The front frame closes a hand-held controller and carries its electronics. Datum is the middle of the controller's back: x right, y up, z forwards.

- Tub: meets the frame at z 38; outline 70 x 110, corners 13.5. Its tongue, 1 thick and 1.5 high, stands 1.2 in from the outside. Screws of 2.2 mm come through its posts, which end at z 29.8, at (±25, ±45), and reach z 37.5.
- Board: 58 wide, front at z 36, with screws from behind at (±25, ±37), reaching z 40.9.
- Display on the board: 22 x 19 at (0, 23), up to z 43.4.
- Three touch springs, 10 across, at x 0, y 1, -17 and -35; they reach the face film.
- Face: 65.2 x 105.2, corners 11.1, 1.2 thick with its film, flush at z 45.
- Cell: 18.6 across, 47 g, axis x 23, z 12.4, y -40 to 28. It lies in open saddles and must not jump out.

Fingers press the face. 30,000 a year.

The face needs a flat seat all over, and the board a fixed distance behind it. One ABS moulding gives both. Its floor is 1.8 mm thick with the seat at z 43.8, inside a rim that stands 1.2 mm proud to take film and panel flush.

The floor has a window of about 22.7 x 19.7 mm for the display and three holes of about 11.4 mm for the springs. All lie under the face, so the mould's core can shut off there without a visible mark.

Bosses, 4.6 mm across at the foot, take the screws. The four for the case are 12 mm long, so I core them from the front, where the face hides the holes.

Two blades, 2.4 x 6 mm, reach back past the board's edge at y -33 and 20. Their tips follow the cell 0.15 mm off its skin, so closing the case locks it in. The groove for the tongue has 0.15 mm of play.

The model, in CadQuery:

```python
"""Front frame."""

import math
import cadquery as cq

DRAFT = 1
SCREW_D = 2.2
PILOT = 1.7
CASE_W, CASE_H, CASE_D, CASE_R, SEAM = 70, 110, 45, 13.5, 38
WALL = 2.2
CASE_DRAFT = 0.7
TONGUE = (1, 1.5)
FACE_T, FACE_RIM, FRONT_T = 1, 2.3, 1.8
FILM_T = 0.2
FACE_SEAT = CASE_D - FACE_T - FILM_T
KEYS_Y = (1, -17, -35)
DIGITS_Y = 23
CASE_SCREWS = [(x, y) for x in (-25, 25) for y in (-45, 45)]
WELL_DEPTH = 28
BOSS_D = 4.6
PILOT_DEPTH = 8.5
BOARD_TOP = 36
BOARD_W = 58
BOARD_SCREWS = [(x, y) for x in (-25, 25) for y in (-37, 37)]
FACE_ROOM, DISPLAY_GAP = FACE_SEAT - BOARD_TOP, 0.4  # from the board to the face film; the tallest display stays clear of the film
DISPLAY = (22, 19, FACE_ROOM - DISPLAY_GAP)
SPRING_D = 10
CELL_AT = (23, -40, 12.4)
CELL_D = 18.6
CELL_RIBS_Y = (-33, 20)
CELL_KEEPER = (2.4, 6)  # two blades of the front frame reach past the board and keep the cell in its saddles


def slab(w, h, r, z0, z1, draft=DRAFT, at=(0, 0)):
    """A rounded block, w x h at z0, that narrows toward z1."""
    plane = cq.Plane(origin=(*at, z0), xDir=(1, 0, 0), normal=(0, 0, z1 - z0))
    outline = cq.Sketch().rect(w, h).vertices().fillet(r)
    return cq.Workplane(plane).placeSketch(outline).extrude(abs(z1 - z0), taper=draft)


def posts(places, z0, z1, d, draft=0.5):
    """Rounds along Z, d across at z0, that narrow toward z1 (or widen, with a negative draft)."""
    height = abs(z1 - z0)
    end_r = d / 2 - height * math.tan(math.radians(draft))
    pin = cq.Solid.makeCone(d / 2, end_r, height, cq.Vector(0, 0, z0), cq.Vector(0, 0, z1 - z0))
    return cq.Workplane("XY").pushPoints(places).eachpoint(pin)


def case_form(inset, z0, z1):
    return slab(CASE_W - 2 * inset, CASE_H - 2 * inset, CASE_R - inset, z0, z1, CASE_DRAFT)


def boss_cores():
    """The long bosses are cored from the front, under the face panel."""
    return posts(CASE_SCREWS, CASE_D, WELL_DEPTH + FRONT_T + PILOT_DEPTH + 1.4, 2.4)


def cell_keepers():
    x, root = BOARD_W / 2 + 0.3 + CELL_KEEPER[0] / 2, FACE_SEAT - FRONT_T + 0.5
    cell = (
        cq.Workplane("XZ")
        .center(CELL_AT[0], CELL_AT[2])
        .circle((CELL_D + 0.3) / 2)
        .extrude(CASE_H, both=True)
    )
    blades = cq.Workplane("XY")
    for y in CELL_RIBS_Y:
        blade = slab(*CELL_KEEPER, 0.5, root, CELL_AT[2] + CELL_D / 2 - 4, 0.5, at=(x, y))
        blades = blades.add(blade.cut(cell))
    return blades


def make_front_frame():
    floor = FACE_SEAT
    frame = (
        case_form(0, SEAM, CASE_D)
        .faces(">Z")
        .edges()
        .fillet(1.8)
        .cut(case_form(WALL, SEAM - 1, floor - FRONT_T))
        .cut(case_form(WALL - TONGUE[0] - 0.15, SEAM - 1, SEAM + TONGUE[1] + 0.2))
        .cut(case_form(FACE_RIM, CASE_D + 1, floor))
    )
    for places, foot in ((CASE_SCREWS, WELL_DEPTH + FRONT_T), (BOARD_SCREWS, BOARD_TOP)):
        # blind holes for thread-forming screws, with their lead-in at the foot
        frame = (
            frame.union(posts(places, foot, floor - 1, BOSS_D, -0.5))
            .cut(posts(places, foot, min(foot + PILOT_DEPTH, floor - 1.5), PILOT + 0.1))
            .cut(posts(places, foot, foot + 0.8, SCREW_D + 0.2, 30))
        )
    return (
        frame.cut(boss_cores())
        .union(cell_keepers())
        .cut(slab(DISPLAY[0] + 0.8, DISPLAY[1] + 0.8, 0.5, SEAM, CASE_D, at=(0, DIGITS_Y)))
        .cut(posts([(0, y) for y in KEYS_Y], SEAM, CASE_D, SPRING_D + 1.5))
    )


result = make_front_frame()
```
